This is the right-hand side of the lever that tightens a strap buckle. Measure from the spindle axis along the lever, and outward from the buckle's mid-plane.
- It turns on a 24 mm spindle, between a wheel face at 33.8 mm and a pin at 36.9 mm.
- Rods with 6 mm tails join it to the left side at 62.5 mm (1 mm above the centre line) and at 184 mm. At the second, its inner face must be 46 mm out.
- A 3 mm drive pawl slides along a line 15° ahead of the lever, top face 1.6 mm behind that line. Its wing is 33 mm long and moves from 19.8 to 27.5 mm.
- A torsion spring, 7.2 mm inside, must hook on 44.9 mm along that line.
- A 4 mm holding pawl lies 15° below the rearward horizontal, top face in line with the spindle axis, wing from 19.8 to 40.8 mm. Block it with the lever shut (2.75°); push it past 23.5 mm when open (176°).
- An anchor bolt's head, 18 mm across flats, sits 82 mm rearward of the spindle axis and 13 mm below it, and reaches 36 mm out. Clear it with the lever shut.
- The hand puts 250 N on this side. 200,000 a year, outdoors.

The plate has to be narrow at the wheels and wide at the hand, so 2.5 mm C45 sheet is blanked and given two shallow bends between 94 and 145 mm, which carry it 11.9 mm outward. It is hardened and zinc plated, since its edges work against two pawls.

The pawl slot is 3.5 mm wide, and its ends stop the wing at both ends of the travel. Behind it, two notches 7.1 mm deep leave a 4 mm lug for the spring's coil, so no separate post is needed.

The outline does the other three jobs. A rounded cam at the pivot end reaches about 26.7 mm from the axis and pushes the holding pawl out of the teeth at full opening. A square step in the lower edge stands 41.5 mm out along the holding pawl's line when shut, 0.7 mm behind the wing. It is square to that line, so the pawl cannot wedge the lever up. Further out, the lower edge is hollowed to pass the bolt's head with 0.6 mm to spare.

The model, in CadQuery:

```python
"""Right handle plate. x runs along the lever from the spindle axis; z = 0 is the inner face at the spindle, 34.1 mm out from the buckle's mid-plane."""

from math import asin, atan, atan2, cos, degrees, hypot, radians, sin, sqrt, tan
import cadquery as cq

T = 2.5
PAWL_T = 3
WHEEL_T = 5
CORNER = T / 2
GAP = 0.3
WALL_X = 26
WHEEL_X = WALL_X + T + GAP
PLATE_X = WHEEL_X + WHEEL_T + GAP
SLOT_PLAY = 0.5
SLOT_END_R = 1.7
SPINDLE_D = 24
BORE_D = SPINDLE_D + 0.4
HANDLE_L, TIP_W, HUB_R, WAIST = 184, 18.5, 18, (80, -5.5)
FLARE_FROM, FLARE_TO, FLARE_R, GRIP_X = 94, 145, 7.5, 46
HEAD_AT, HEAD_R, CAM_AT, CAM_R, CAM_FLANK = (2.5, 24.5), 31, (-27, 5), 7, 219
LOCK_EDGE, LOCK_AT, LOCK_DEPTH = 1, 41.5, 6  # along the holding pawl's slot when shut; the step stands square to it
SPACER_AT = (62.5, 1)
ROD_D = 8
RIVET_HOLE = 6.2
SHUT = degrees(asin(ROD_D / 2 / hypot(*SPACER_AT)) - atan(SPACER_AT[1] / SPACER_AT[0]))  # the rod at SPACER_AT then lies on the side walls of the buckle's frame, whose top edges are level with the spindle axis
DRIVE_TILT, DRIVE_FACE = 15, -1.6
DRIVE_SEAT, DRIVE_TRAVEL, DRIVE_LIFT = 19.8, 7.7, 0.9
DRIVE_WING = 33
EYE_AT = 21
EYE_W = 4.5
WIRE_D = 1.8
COIL_R = 4.5
LUG_W, LUG_GAP, LUG_DEPTH, LUG_SHORT = 4, 3.8, 7.1, 0.8
WIRE_AT = DRIVE_SEAT + DRIVE_LIFT + EYE_AT - (EYE_W - WIRE_D) / 2
LUG_AT = WIRE_AT + COIL_R
HOLD_TILT = -15


def at(angle, along, across=0):
    """A point along a ray from the origin, and to the left of it."""
    c, s = cos(radians(angle)), sin(radians(angle))
    return along * c - across * s, along * s + across * c


def profile(corners):
    """A face from its corners, anticlockwise: (x, y, corner radius), and the radius of the side that follows if this is an arc."""
    line = cq.Workplane().moveTo(*corners[0][:2])
    for corner, following in zip(corners, corners[1:] + corners[:1]):
        end = following[:2]
        line = line.radiusArc(end, -corner[3]) if corner[3:] else line.lineTo(*end)
    face = cq.Sketch().face(line.close().val())
    for x, y, radius, *_ in corners:
        if radius:
            face = face.vertices(cq.selectors.NearestToPointSelector((x, y, 0))).fillet(radius).reset()
    return face


def handle_outline():
    """Seen from the side."""
    half, lock = TIP_W / 2, HOLD_TILT - SHUT
    face = (
        profile([
            (*at(CAM_FLANK, HUB_R), 0, HUB_R), (*at(lock, HUB_R, LOCK_EDGE / 2), CORNER),
            (*at(lock, LOCK_AT, LOCK_EDGE), CORNER), (*at(lock, LOCK_AT, -LOCK_DEPTH), CORNER),  # step: keeps the holding pawl in the teeth when shut
            (*WAIST, 30), (FLARE_TO, -half, 0), (HANDLE_L, -half, 0, half), (HANDLE_L + half, 0, 0, half),
            (HANDLE_L, half, 0), (FLARE_TO, half, 0),
            (*HEAD_AT, 20, HEAD_R), (*CAM_AT, CAM_R)])  # cam: pushes the holding pawl out when open
        .push([(0, 0)]).circle(BORE_D / 2, mode="s").reset()
        .push([SPACER_AT, (HANDLE_L, 0)]).circle(RIVET_HOLE / 2, mode="s").reset()
    )
    outline = cq.Workplane(origin=(0, 0, -GRIP_X)).placeSketch(face).extrude(2 * GRIP_X)

    # a slot whose rounded ends stop the driving pawl's square wing at start and at end
    drive = cq.Plane(origin=(0, 0, -GRIP_X), xDir=(*at(DRIVE_TILT, 1), 0), normal=(0, 0, 1))
    start, end = DRIVE_SEAT, DRIVE_SEAT + DRIVE_WING + DRIVE_TRAVEL
    beyond = SLOT_END_R - sqrt(SLOT_END_R**2 - (SLOT_END_R - SLOT_PLAY / 2) ** 2)
    slot = (
        cq.Workplane(drive)
        .center((start + end) / 2, DRIVE_FACE - PAWL_T / 2)
        .rect(end - start + 2 * beyond, PAWL_T + SLOT_PLAY)
        .extrude(2 * GRIP_X)
        .edges("|Z").fillet(SLOT_END_R)
    )

    # the spring's lug
    lug_y = DRIVE_FACE - PAWL_T - SLOT_PLAY / 2
    gaps = (
        cq.Workplane(drive)
        .center(LUG_AT, lug_y + (CORNER - LUG_DEPTH) / 2)
        .rarray(LUG_W + LUG_GAP, 1, 2, 1)
        .rect(LUG_GAP, LUG_DEPTH + CORNER)
        .extrude(2 * GRIP_X)
        .edges("|Z").fillet(CORNER)
    )
    lug_end = (
        cq.Workplane(drive)
        .center(LUG_AT, lug_y)
        .rect(LUG_W + LUG_GAP, 2 * LUG_SHORT)
        .extrude(2 * GRIP_X)
    )
    return outline.cut(slot).cut(gaps).cut(lug_end)


hand = 1

rise = hand * (GRIP_X - PLATE_X)
mitre = T / 2 * tan(atan2(rise, FLARE_TO - FLARE_FROM) / 2)
bends = [
    (FLARE_FROM + mitre, 0, FLARE_R + T),
    (FLARE_TO + mitre, rise, FLARE_R),
    (FLARE_TO - mitre, rise + T, FLARE_R + T),
    (FLARE_FROM - mitre, T, FLARE_R),
]
plate = (
    cq.Workplane("XZ", origin=(0, HEAD_R, 0))
    .polyline([
        (-HEAD_R, 0), bends[0][:2], bends[1][:2], (HANDLE_L + TIP_W, rise),
        (HANDLE_L + TIP_W, rise + T), bends[2][:2], bends[3][:2], (-HEAD_R, T)])
    .close()
    .extrude(2 * HEAD_R)
)
for x, z, radius in bends:
    plate = plate.edges("|Y").edges(cq.selectors.NearestToPointSelector((x, 0, z))).fillet(radius)

result = plate.intersect(handle_outline())
```
